The socket joins a jack's loose hand lever to its pump. Datum: plunger pin axis; x towards the reservoir, z up with the lever level.

- Plunger head: 12 mm thick, 8 mm pin at the datum, pushing up with 10.4 kN.
- Link: 12 mm thick, 8 mm pin at x 30, z 3.5, pulling down with 10 kN.
- Lever: 25 mm tube, axis at z 27, inner end at x 19. The hand presses its far end, x -816, with 370 N, which tends to spread the socket.
- Stop block: a 6 mm plate welded across the round at x 19 to 25, z 15 to 32. The lever's inner end stops on its front, and a horn on the link meets its back to end the upward swing.
- Pump barrel: its top is 12.5 mm below the datum at the bottom of the stroke.
- Reservoir: an upright 120 mm round, its axis at x 102.5 and 28 mm to one side.

The socket swings from 3.5° below level to 32.5° above, and the plunger pin rises 18.4 mm meanwhile. Outdoors; 4,000 a year.

One folded plate can do both jobs: straight cheeks for plunger and link, a round above for the lever. I use 5 mm S355, laser cut and bent five times to a keyhole; press tools would not pay at 4,000.

The cheeks stand 13 mm apart. Each pin hole bears 10,400/(2 x 5 x 8) = 130 MPa. Round the plunger pin the cheeks end in 12 mm radii, which leave 8 mm of metal and clear the barrel by 0.5 mm.

The round's flats lie 12.8 mm from the lever's axis, 0.3 mm clear of the tube, and hold 67 mm of its length. Near the mouth a 5.1 mm hole takes a rivet that keeps the cheeks from spreading.

Behind the lever the crown is cut away on a slant. A square back would swing into the reservoir as the lever rises. Pin holes are reamed in line after folding, since bending would shift them.

The part in CadQuery (millimetres):

```python
"""Socket."""

from math import cos, radians, sin, tan
import cadquery as cq

SOCKET_T, SOCKET_R, CHEEK_GAP, WAIST_R, WAIST_ANGLE = 5, 12.8, 13, 4, 44
CROWN_R, CROWN_ANGLE = 9, 60
AXIS_H, MOUTH_X, LOBE_R = 27, -48, 12
PIVOT, RIVET = (30, 3.5), (-37.5, -4)
BACK_X, BACK_OPEN, CROWN_K = (19.5, 38), (9.5, 38), 0.43  # the slanted back: how far round the crown's neutral fibre it is open at each end
PIN_D = 8
RIVET_D = 5
SOCKET_W = CHEEK_GAP + 2 * SOCKET_T


def keyhole_corners(outset):
    """The keyhole's sharp corners in (y, z), from one foot over the crown to the other."""
    r, half = SOCKET_R + outset, CHEEK_GAP / 2 + outset
    top, low, waist = radians(CROWN_ANGLE / 2), radians(90 + WAIST_ANGLE), radians(WAIST_ANGLE)
    side = r / cos((low - top) / 2)
    y, z = side * sin((low + top) / 2), AXIS_H + side * cos((low + top) / 2)
    corners = [(half, -AXIS_H), (half, z - (y - half) / tan(waist)), (y, z)]
    return [*corners, (0, AXIS_H + r / cos(top)), *[(-u, v) for u, v in corners[::-1]]]


def keyhole(outset):
    """The room inside the folded socket, grown by outset: three crown bends and two at the waist, with flats that touch the lever."""
    return (
        cq.Workplane("YZ", origin=(MOUTH_X - 1, 0, 0))
        .polyline(keyhole_corners(outset))
        .close()
        .extrude(2 * (1 - MOUTH_X))
        .edges("|X")
        .filter(lambda e: 0 < e.Center().z < AXIS_H)
        .fillet(WAIST_R + SOCKET_T - outset)
        .edges("|X")
        .filter(lambda e: e.Center().z > AXIS_H)
        .fillet(CROWN_R + outset)
    )


def cheek_outline(top):
    """The socket seen from the side, up to this height."""
    heel, back = PIVOT[0] + LOBE_R, BACK_X[1]
    lobe = [(LOBE_R * cos(radians(a)), LOBE_R * sin(radians(a))) for a in (235, 265, 295)]
    return (
        cq.Workplane("XZ", origin=(0, SOCKET_W, 0))
        .polyline([(MOUTH_X, top), (MOUTH_X, 9), (MOUTH_X + 3, -LOBE_R), (-27, -LOBE_R), (-20, -6.5), (-12, -6.5), lobe[0]])
        .threePointArc(lobe[1], lobe[2])
        .lineTo(12, -9.5)
        .lineTo(heel, -9.5)
        .lineTo(heel, 8)
        .lineTo(back, 11.5)
        .lineTo(back, top)
        .close()
        .extrude(2 * SOCKET_W)
        .edges("|Y")
        .filter(lambda e: e.Center().x < -10 and e.Center().z < 10)
        .fillet(4)
        .edges("|Y")
        .filter(lambda e: e.Center().x > 10 and e.Center().z < 10)
        .fillet(6)
    )


# the crown's neutral fibre from waist to waist, its top halfway along
fibre = cq.Wire.makePolygon(
    [cq.Vector(0, y, z) for y, z in keyhole_corners(CROWN_K * SOCKET_T)[1:-1]]
).fillet(CROWN_R + CROWN_K * SOCKET_T)

sections = []
for k in range(9):  # the blank's vee notch, wound round the crown
    x, run = (start + (end - start) * k / 8 for start, end in (BACK_X, BACK_OPEN))
    u = 0.5 + run / fibre.Length()
    at, across = fibre.positionAt(u), fibre.tangentAt(u).cross(cq.Vector(0.8 * SOCKET_T, 0, 0))
    inner, outer = sorted((abs(p.y), p.z) for p in (at + across, at - across))
    side = [inner, outer, (AXIS_H, outer[1]), (AXIS_H, 2 * AXIS_H)]
    outline = [(0, AXIS_H), *side, *[(-y, z) for y, z in side[::-1]]]
    sections.append(cq.Wire.makePolygon([cq.Vector(x, y, z) for y, z in outline], close=True))
notch = cq.Workplane(obj=cq.Solid.makeLoft(sections))

socket = (
    keyhole(SOCKET_T)
    .cut(keyhole(0))
    .intersect(cheek_outline(2 * AXIS_H))
    .cut(notch)
)
socket = (
    socket.copyWorkplane(cq.Workplane("XZ", origin=(0, -SOCKET_W / 2, 0)))
    .pushPoints([(0, 0), PIVOT])
    .hole(PIN_D)
)
socket = (
    socket.copyWorkplane(cq.Workplane("XZ", origin=(0, -SOCKET_W / 2, 0)))
    .pushPoints([RIVET])
    .hole(RIVET_D + 0.1)
)

result = socket
```
